This is the inboard half of a drone's folding rotor arm. It joins the frame to the hinge and carries the rotor's leads inside.

All positions are distances from the drone's centre:
- Two slit clamps, bored 40.2 mm and 10 mm wide, at 104 and 157. Their bores can close by 0.9 mm.
- A locating screw with a 4 mm tip enters from above at 92.
- The hinge's sleeve, bored 39.85 mm, begins at 376; the part ends against a bush at 424. The sleeve is stiff and closes by less than 0.1 mm.
- 4 mm rivets enter the sleeve from both sides, level, at 385.
- Three leads pass through a 32 mm bore in the bush.
- The rotor lifts with up to 140 N at 815.
- Spray and rinsing water outside the body.
- Four a drone, 800 a year.

Bending is greatest at the outer clamp: 140 N x 658 mm = 92 N m. Drawn 6061-T6 tube of 40 x 1.2 mm has a section modulus of 1,378 mm³, so it sees 67 MPa, about a quarter of its yield. Its 37.6 mm bore leaves ample room for the leads.

The frame's clamps accept tube as drawn. The hinge's sleeve does not, because drawn tube varies by 0.15 mm either way. So the hinge end is turned to 39.8 mm over 49 mm, just past the sleeve's mouth, with a small lead-in. The wall there is still 1.1 mm, and the stress where the turning ends is 49 MPa.

The tube is sawn 338 mm long, from 86 to 424. A 4.2 mm hole on top takes the locating screw. The 4.1 mm rivet holes go through the sides, where bending stress is least. All are drilled in a jig, and the tube is anodised.

CAD program (OpenSCAD, mm):

```openscad
// Inner tube.

$fn = 96;

HINGE_R = 432;
SMALL_LEAD_IN = 0.3;
TUBE_D = 40;
TUBE_WALL = 1.2;
SPIGOT_D = 39.8;
SPIGOT_L = 49;
ROOT_R = 86;
ROOT_SCREW_R = 92;
TUBE_STOP = 6;
PEG_HOLE = 4.2;
RIVET_HOLE = 4.1;
LINER_FLANGE = 2;
RIVET_X = 47;

TUBE_END = HINGE_R - TUBE_STOP - LINER_FLANGE;

// The tube's wall as (radius, x), with the turned spigot at its far end.
module wall_profile() {
    bore = TUBE_D / 2 - TUBE_WALL;
    r = SPIGOT_D / 2;
    run_out = TUBE_D / 2 - r;  // at 45 degrees

    polygon([
        [bore, ROOT_R],
        [TUBE_D / 2, ROOT_R],
        [TUBE_D / 2, TUBE_END - SPIGOT_L - run_out],
        [r, TUBE_END - SPIGOT_L],
        [r, TUBE_END - SMALL_LEAD_IN],
        [r - SMALL_LEAD_IN, TUBE_END],
        [bore, TUBE_END]
    ]);
}

difference() {
    // A tube along x
    rotate([90, 0, 90])
        rotate_extrude()
            wall_profile();

    // Peg hole, through the top wall only
    translate([ROOT_SCREW_R, 0, 0])
        cylinder(d = PEG_HOLE, h = TUBE_D);

    // Rivet hole, through both walls
    translate([HINGE_R - RIVET_X, 0, 0])
        rotate([90, 0, 0])
            cylinder(d = RIVET_HOLE, h = 2 * TUBE_D, center = true);
}
```
